- Turns the three insulating cranks of a 12 kV switch together through 54°, about a level axis.
- Positions run from mid-length, with the drive at the minus end.
- Cranks at -210, 0 and +210 mm: half-saddles for a 40 mm shaft. Each has an 8 mm thick ear on top with a 9 mm hole.
- Six steel lugs and arms, 5 to 10 mm thick and shaped for 40 mm, are joined permanently: one beside each crank, two for springs at ±105 and one for the dampers at +281.
- A journal stub enters each end by 39.5 mm with a 23.7 mm spigot. Its 8 mm cross hole lies at ±279, turned 25° anticlockwise from the ears as seen from the drive.
- The end bushes stand 598 mm apart.
- Torque: up to 83 N·m from each crank and 30 N·m from each spring, all taken at the drive end.
- Dusty indoor cubicle; 2,000 a year.

The shaft has to carry 3 × 83 + 2 × 30 = 309 N·m at its drive end and give every lug and crank the same 40 mm seat. A drawn precision tube, 40 mm outside and 24 mm inside, does this without turning. The bore removes 36% of a solid bar's mass but only 13% of its torsional stiffness, and it also receives the stubs.

The weakest section is at the drive stub's cross hole, with about 9,200 mm³ left: 309,000 / 9,200 = 34 MPa. S355 carries that easily and welds to the lugs.

The 8 mm wall holds a full diameter of M8 thread, so each crank's ear is screwed straight into the tube at -210, 0 and +210 mm. An 8 mm hole through both walls at ±279 mm takes the pin that drives each stub. The tube is sawn to 597 mm, which leaves 1 mm of total end play between the bushes.

The model, in CadQuery:

```python
"""Main shaft.

z runs from mid-length toward the drive, so its sign is the reverse of the brief's positions; the cranks' ears are at +y.
"""

from math import cos, radians, sin
import cadquery as cq

SIDES = (-1, 1)
PITCH = 210
POLES = (-PITCH, 0, PITCH)
TUBE_D = 40
TUBE_BORE = 24
TUBE_HALF = 298.5
STUB_PIN_Y = 279
DROOP = 25

TUBE_TAPS = (
    cq.Workplane("XZ", origin=(0, TUBE_D / 2, 0))
    .pushPoints([(0, y) for y in POLES])
    .circle(8 / 2)
    .extrude(9)
)

angle = radians(DROOP + 90)
TUBE_HOLES = (
    cq.Workplane(cq.Plane(origin=(0, 0, 0), xDir=(0, 0, 1), normal=(cos(angle), sin(angle), 0)))
    .pushPoints([(s * STUB_PIN_Y, 0) for s in SIDES])
    .circle(8 / 2)
    .extrude(TUBE_D, both=True)
)

tube = (
    cq.Workplane("XY")
    .circle(TUBE_D / 2)
    .circle(TUBE_BORE / 2)
    .extrude(TUBE_HALF, both=True)
    .cut(TUBE_TAPS)
    .cut(TUBE_HOLES)
)

result = tube
```
